Four of these uprights stand on the steel deck of a floor robot and carry two steel rails, to which its push handles are bolted. Taking the deck's top as zero, the rail's underside is at 507 mm. The rail is 38 mm wide, and the upright's axis lies 15 mm from its inner edge. Uprights stand 307 mm apart along a rail and 512 mm apart across the machine, where a steel angle for the electronics joins each pair at 310 mm. Under the middle of each upright the deck has an 8 mm vent hole. Someone pushing on one handle puts 300 N fore and aft into the two uprights of that side, which are held rigidly at both ends. The inside of the cabinet is damp at times. We need 1,200 a year.

The push is what sizes this part. Two uprights share 300 N, and with both ends fixed each bends by 150 N × 507 / 2 = 38 N m.

I use 25.4 mm square tube with a 1.9 mm wall, in S235. Its section modulus is about 1,230 mm³, so the stress is 31 MPa. A solid bar would add weight for nothing, and a round tube would give the angles no flat face to be welded to. Square tube takes them with straight fillets, and at 12.7 mm from axis to face it stays within the rail's 15 mm.

The post is a plain length, sawn square at 507 mm. It has no holes or end plates, because deck, rail and angle are all steel and can be welded straight to it. It is coated together with the frame, and the deck's hole vents the closed tube while it is welded and baked.

The part in build123d (millimetres):

```python
"""Frame post."""

from build123d import *

SKIN = 1.52
HEAVY = 9.53
SQUARE, SQUARE_WALL = 25.4, 1.9
SHOULDER_Z = 818
DECK_Z = 300
TOP_RAIL_Z = SHOULDER_Z - SKIN - HEAVY
SQUARE_R = 3
POST_LENGTH = TOP_RAIL_Z - DECK_Z
length = POST_LENGTH

with BuildPart() as p:
    with BuildSketch():
        RectangleRounded(SQUARE, SQUARE, SQUARE_R)
        RectangleRounded(SQUARE - 2 * SQUARE_WALL, SQUARE - 2 * SQUARE_WALL, SQUARE_R - SQUARE_WALL, mode=Mode.SUBTRACT)
    extrude(amount=length)

result = p.part
```
